Inside a caliper's reading unit, one piece has to frame the display and hold the coin cell. Datum: x from the moving jaw's face, y from the centreline, z from the circuit board's underside; the board's top is z 0.8, or 0.9 at most.

- Display glass: 44.2 x 15.8 mm, centre x 25.8, top at z 7.2. Only 42.4 x 12.4 mm about x 26 may show.
- A pane of 45.5 x 16.5 mm is bonded on at z 8.5, inside a housing opening of 46 x 17 mm about x 26. The housing's ceiling is z 7.8.
- Cell: 16 x 3.2 mm, centre x 53, underside z 2.1. It is tipped in from the right, partly under the glass.
- 3 mm wide contact springs rise from the board under the cell and at its far side, and push it up and toward the near side.
- Battery lid: slides in from the right above z 3.5 and holds the cell down. Its end wall reaches down to z 2.1 between the housing's feet.
- Two side switches on the board, at x 19.5 and 32.5, are 3 mm long, reach in to y -8.1 and stand up to z 2.
- Two rubber connectors press the glass up from the board. A holder under the glass keeps them upright; its gate mark is low on its left end, at y 4.
- A felt wiper, 1.5 x 12.6 mm, is glued under the piece at x 60, with its top at z 0.9.
- Room: x 2 to 62.5, y ±9.2 between screw bosses, the zero key and the lid's arms. Below z 3.4 the far side is free to y 10.9 from x 48 on, but from x 59.2 on the housing's two feet leave only y ±6.4.
- 50,000 a year; stray light must not show.

Many small seats in one piece call for injection moulding. Black ABS hides stray light and bonds well to a pane.

The display part is a box with 1.1 mm walls, 46.8 x 18.4 mm, starting at z = 0.9 to clear the thickest board. Its pocket is drafted by 0.75° and closes to about 0.1 mm round the glass, so the glass centres itself. A raised rim, 45.7 x 16.7 mm, fits the housing's opening with 0.15 mm of play and carries the pane.

To the right, over a floor 1.1 mm thick, the cell lies in a 16.3 mm pocket, open at the end where the cell comes in. An arch in the box's end wall, 15 mm wide and up to z = 5.75, lets the cell pass under the glass with 0.45 mm above it. The near wall rises to the same height, because the side spring presses the cell against it. Slots let both springs through, and shallow seats hold their feet on the board.

CAD program (CadQuery, mm):

```python
"""Carrier. The black frame of the display. It also forms the cell's pocket, whose floor carries the right wiper."""

import math
import cadquery as cq

RECESS_W = 13
SLIDER_L = 59
FRONT_DISC = 3.2
END_X = 62.5
END_R = 50
CEILING = 7.8
MOULD_DRAFT = 0.75
WINDOW_X = (3, 49)
WINDOW_W = 17
WINDOW_Z = 8.5
VIEW_L, VIEW_W = 42.4, 12.4
DISPLAY_X, WINDOW_L = sum(WINDOW_X) / 2, WINDOW_X[1] - WINDOW_X[0]
PLAY = 0.15
RIM = (WINDOW_L - 2 * PLAY, WINDOW_W - 2 * PLAY, 0.9)
SIDE_KEYS_X = (19.5, 32.5)
BOARD_T = 0.8
FOOT_X = SLIDER_L + 0.3  # the housing's two feet begin here; the tongue lies between them
CARRIER_X, CARRIER_W, CARRIER_WALL = (2.4, 49.2), 18.4, 1.1
CARRIER_Z = BOARD_T + 0.1  # the connectors hold the carrier up against the ceiling, clear of a thick board
GLASS_TOP = 7.2
GLASS_X = sum(CARRIER_X) / 2
CARRIER_L = CARRIER_X[1] - CARRIER_X[0]
HOLDER_GATE_Y = 4  # a notch in the carrier leaves room for its vestige
SILL_H = FRONT_DISC + 0.2  # the lid slides in above this height, clear of the caliper's thumb roller to the right of the housing
CELL_D = 16
CELL_X = 53
CELL_Z = 2.1
ARCH_W = 15
ARCH_Z = 5.75
LEAF_W, LEAF_FOOT, MINUS_T, PLUS_T = 3, 3.2, 0.15, 0.12
MINUS_X = 51.6
MINUS_L = 5.6
PLUS_L = 3.9
PLUS_LEAN = 6
LIP_L = 1.4
MINUS_LIP = 15
MINUS_CREST = (MINUS_L, CELL_Z - BOARD_T - MINUS_T + 0.02)
PLUS_CREST = (-PLUS_L * math.sin(math.radians(PLUS_LEAN)), PLUS_L * math.cos(math.radians(PLUS_LEAN)))
MINUS_PATH = [
    (-LEAF_FOOT, 0),
    (0, 0),
    MINUS_CREST,
    (
        MINUS_CREST[0] + LIP_L * math.cos(math.radians(MINUS_LIP)),
        MINUS_CREST[1] - LIP_L * math.sin(math.radians(MINUS_LIP)),
    ),
]
PLUS_Y = CELL_D / 2 - PLUS_CREST[0] + PLUS_T - 0.04


def rounded(length, width, radius):
    """A rectangle with rounded corners."""
    return cq.Sketch().rect(length, width).vertices().fillet(radius)


def carrier_room():
    """The pocket for the glass, the arch for the cell, notches for the side switches and the holder's gate,
    and seats that hold the feet of the cell contacts down."""
    room = (
        cq.Workplane("XY", origin=(GLASS_X, 0, CARRIER_Z))
        .rect(CARRIER_L - 2 * CARRIER_WALL, CARRIER_W - 2 * CARRIER_WALL)
        .extrude(GLASS_TOP - CARRIER_Z, taper=MOULD_DRAFT)
    )
    # the arch widens towards its foot
    arch_h, arch_draft = ARCH_Z - CARRIER_Z, 3.5
    flare = arch_h * math.tan(math.radians(arch_draft))
    arch = (
        cq.Workplane("XY", origin=(CARRIER_X[1] - 1.5 * CARRIER_WALL, 0, CARRIER_Z))
        .rect(3 * CARRIER_WALL + 2 * flare, ARCH_W + 2 * flare)
        .extrude(arch_h, taper=arch_draft)
    )
    notches = (
        cq.Workplane("XY", origin=(0, 0, BOARD_T))
        .pushPoints([(x, -CARRIER_W / 2) for x in SIDE_KEYS_X] + [(CARRIER_X[0], HOLDER_GATE_Y)])
        .box(5, 4, 1.6, centered=(True, True, False))
    )
    room = room.union(arch).union(notches)
    for x, y, thickness in ((MINUS_X - LEAF_FOOT / 2, 0, MINUS_T), (CELL_X, PLUS_Y - LEAF_FOOT / 2, PLUS_T)):
        seat = cq.Workplane("XY", origin=(x, y, BOARD_T)).box(
            LEAF_W + 0.6, LEAF_W + 0.6, thickness, centered=(True, True, False)
        )
        room = room.union(seat)
    return room


near, far, start, end, tongue = -CARRIER_W / 2, PLUS_Y + 2, CARRIER_X[1] - 0.8, FOOT_X - 0.5, RECESS_W / 2 - 0.3

# the tongue follows the bulged right end of the reading unit
tip_x = END_X - END_R + math.sqrt((END_R - 0.1) ** 2 - tongue**2)
carrier = (
    cq.Workplane("XY", origin=(0, 0, CARRIER_Z))
    .moveTo(start, near)
    .lineTo(end, near)
    .lineTo(end, -tongue)
    .lineTo(tip_x, -tongue)
    .threePointArc((END_X - 0.1, 0), (tip_x, tongue))
    .lineTo(end, tongue)
    .lineTo(end, far)
    .lineTo(start, far)
    .close()
    .extrude(SILL_H - CARRIER_Z)
)

# the pocket; its sides run on straight, where the cell slides in
pocket_r = CELL_D / 2 + PLAY
pocket = (
    cq.Workplane("XY", origin=(CELL_X, 0, CELL_Z - 0.1))
    .moveTo(0, pocket_r)
    .threePointArc((-pocket_r, 0), (0, -pocket_r))
    .lineTo(CELL_D, -pocket_r)
    .lineTo(CELL_D, pocket_r)
    .close()
    .extrude(SILL_H)
)
carrier = carrier.cut(pocket)

# the plus leaf presses the cell against the near wall
near_wall = (
    cq.Workplane("XY", origin=(start, near, CARRIER_Z))
    .rect(end - start, -near - CELL_D / 2, centered=False)
    .extrude(ARCH_Z - CARRIER_Z, taper=MOULD_DRAFT)
)
frame = (
    cq.Workplane("XY", origin=(GLASS_X, 0, CARRIER_Z))
    .placeSketch(rounded(CARRIER_L, CARRIER_W, 1))
    .extrude(CEILING - CARRIER_Z, taper=MOULD_DRAFT)
)
rim = (
    cq.Workplane("XY", origin=(DISPLAY_X, 0, CEILING))
    .placeSketch(rounded(*RIM))
    .extrude(WINDOW_Z - CEILING)
)
carrier = carrier.union(near_wall).union(frame).union(rim).cut(carrier_room())

# the floor ends short of the arch, and has slots for both leaves
slots = (
    cq.Workplane("XY")
    .moveTo(CARRIER_X[1], 0)
    .rect(0.5, ARCH_W, centered=(False, True))
    .moveTo(MINUS_X - 0.2, 0)
    .rect(MINUS_PATH[-1][0] + 0.5, LEAF_W + 0.6, centered=(False, True))
    .moveTo(CELL_X, PLUS_Y + 0.7 - 1)
    .rect(LEAF_W + 0.6, 2)
    .extrude(SILL_H)
)
view = (
    cq.Workplane("XY", origin=(DISPLAY_X, 0, GLASS_TOP))
    .placeSketch(rounded(VIEW_L, VIEW_W, 0.6))
    .extrude(WINDOW_Z)
)
carrier = carrier.cut(slots).cut(view)

result = carrier
```
